A strapped-on 95 g battery must neither slide on a drone's metal deck nor rest on the screw heads there. With the deck's centre as datum, x rearward, heads 3.5 mm across and 1.3 mm high stand at (0, ±18) and (±18, 0), others 2 mm high at (0, ±36) and (27.5, 0), slots for the strap begin at x ±13.1, and a window of 19 x 27 mm, the longer side crosswise, lies in the middle. In a hard landing the battery presses with 19 N. Make 1,000 a year, to be fitted without tools.

Rubber gives the grip, and adhesive-backed sheet sticks on by hand. A flat shape like this is cut in one stroke of a steel-rule die.

The pad is 26 mm long in x, which just fits between the strap slots and leaves out the two heads at x ±18. Across the deck it is 47 mm wide, so it reaches well past the window and has metal to stick to on both sides.

The other two heads lie under it, so it has 4.5 mm holes there. At 2.5 mm thick it stands 1.2 mm above them, and 0.5 mm above the taller heads outside it. The 19 N spreads over about 700 mm² of deck, only 0.03 MPa, so the rubber hardly sinks and the battery stays off the screws. There is a 16 mm hole in the middle, over the window.

The part in build123d (millimetres):

```python
"""Battery pad."""

from math import sqrt
from build123d import *

STACK = 25.5
STACK_R = STACK / sqrt(2)
STACK_HOLES = [(-STACK_R, 0), (STACK_R, 0), (0, -STACK_R), (0, STACK_R)]
PAD, PAD_CORNER, PAD_HOLE_D, PAD_SCREW_HOLE = (26, 47, 2.5), 1.5, 16, 4.5

with BuildPart() as pad:
    with BuildSketch():
        RectangleRounded(PAD[0], PAD[1], PAD_CORNER)
        Circle(PAD_HOLE_D / 2, mode=Mode.SUBTRACT)
        with Locations(*STACK_HOLES[2:]):
            Circle(PAD_SCREW_HOLE / 2, mode=Mode.SUBTRACT)
    extrude(amount=PAD[2])

result = pad.part
```
